A light source stands on a shelf above a bonder's head. The shelf is carried by a single upright post, and this part joins the two. Heights are measured down from the shelf's underside.

- Post: 19.97 mm in diameter, its top level with the shelf's underside.
- Shelf: 3 mm aluminium sheet with three 4.5 mm holes on a 52 mm circle round the post. M4 x 8 screws come from above.
- The covers below the shelf begin at 43 mm, and they must open.
- Load: 2.5 kg, its centre 22 mm behind the post. People also bump against it.
- The shelf must be turned straight at assembly, then stay so, and lift off for service.
- Visible, so painted like the machine.
- Yearly need: 200.

A flange for the sheet and a long sleeve for the post make a plain turned part, so it comes from a sawn slug of 6061 bar and is painted, all but its bore and threads. The post has only 0.03 mm of play in the bore, less than a coat of paint, so its top 38 mm stays bare too.

The sleeve is 38 mm long, almost all that the covers allow, because length is what keeps the shelf from rocking. The load's moment is 2.5 × 9.81 × 22 = 540 N mm. With the reactions about 25 mm apart, the post feels only some 22 N at each end while nobody touches the shelf. A bump counts for more: 50 N at the top of the light source, 109 mm above the shelf's underside and so 128 mm above the sleeve's middle, gives 50 × 128 = 6400 N mm, or some 260 N at each end. That is still little for a 20 mm post.

The flange is 62 mm across and 5 mm thick. An M4 x 8 screw passes 3 mm of shelf and fills the 5 mm of thread. The sleeve is 28 mm outside, so its wall is 4 mm, just enough for a 4 mm set screw, 18 mm down at the rear. Loosened, it lets the shelf turn or lift off. Tightened, a plain one does not keep the shelf straight when it is bumped. At 1.5 N m it presses with some 1900 N, and with friction of 0.15 at its tip and at the bore opposite it resists 2 × 0.15 × 1900 × 10 = 5700 N mm; 50 N sideways at the light source's rear, 150 mm behind the post, turns the shelf with 7500 N mm. So the screw is an M4 x 6 with a cone point, tightened once the shelf is straight, to mark the post. The shelf's rear edge is bent down some 115 mm behind the sleeve and leaves no room for a drill, so the shelf is then lifted off and the post spotted at the mark with a 3 mm, 90° drill, 1.5 mm deep, with a cloth over the head to catch the chips. With the shelf back on, the point sits in that seat and holds by its shape. Of the 7500 N mm, friction at the bore opposite takes 0.15 × 1900 × 10 = 2850, which leaves the point 4650 N mm, or 465 N at the post's surface. The seat's 45° flank turns that into no more than 465 N along the screw, which presses with 1900 N. The 1900 N alone press on the seat's 3 mm circle, 7.1 mm², with some 270 MPa. On the seat's side, 3 × 1.5 / 2 = 2.25 mm², the bump's 465 N add up to 210 MPa, which makes 480 MPa at most. The post's 6061-T6 yields at about 275 MPa when pulled, but backed by solid metal, as here, it bears about twice that, 550 MPa, so the point beds in a little and holds. A 2 mm radius joins sleeve and flange.

The part in CadQuery (millimetres):

```python
"""Shelf hub."""

import math
import cadquery as cq


def polar(r, *angles):
    return [(r * math.cos(math.radians(a)), r * math.sin(math.radians(a))) for a in angles]


POST_D = 20
HUB_SCREWS = polar(26, 30, 150, 270)

hub = (
    cq.Workplane("XZ")
    .moveTo(POST_D / 2, -38)
    .lineTo(27 / 2, -38)
    .lineTo(28 / 2, -37.5)
    .lineTo(28 / 2, -5 - 2)
    .tangentArcPoint((28 / 2 + 2, -5), relative=False)
    .lineTo(62 / 2, -5)
    .lineTo(62 / 2, 0)
    .lineTo(POST_D / 2, 0)
    .close()
    .revolve(360, (0, 0, 0), (0, 1, 0))
)
hub = hub.cut(cq.Workplane("XY").pushPoints(HUB_SCREWS).circle(4 / 2).extrude(-5))
hub = hub.cut(cq.Workplane("XZ", origin=(0, 0, -18)).circle(4 / 2).extrude(-15))  # M4, for the set screw with a cone point

result = hub
```
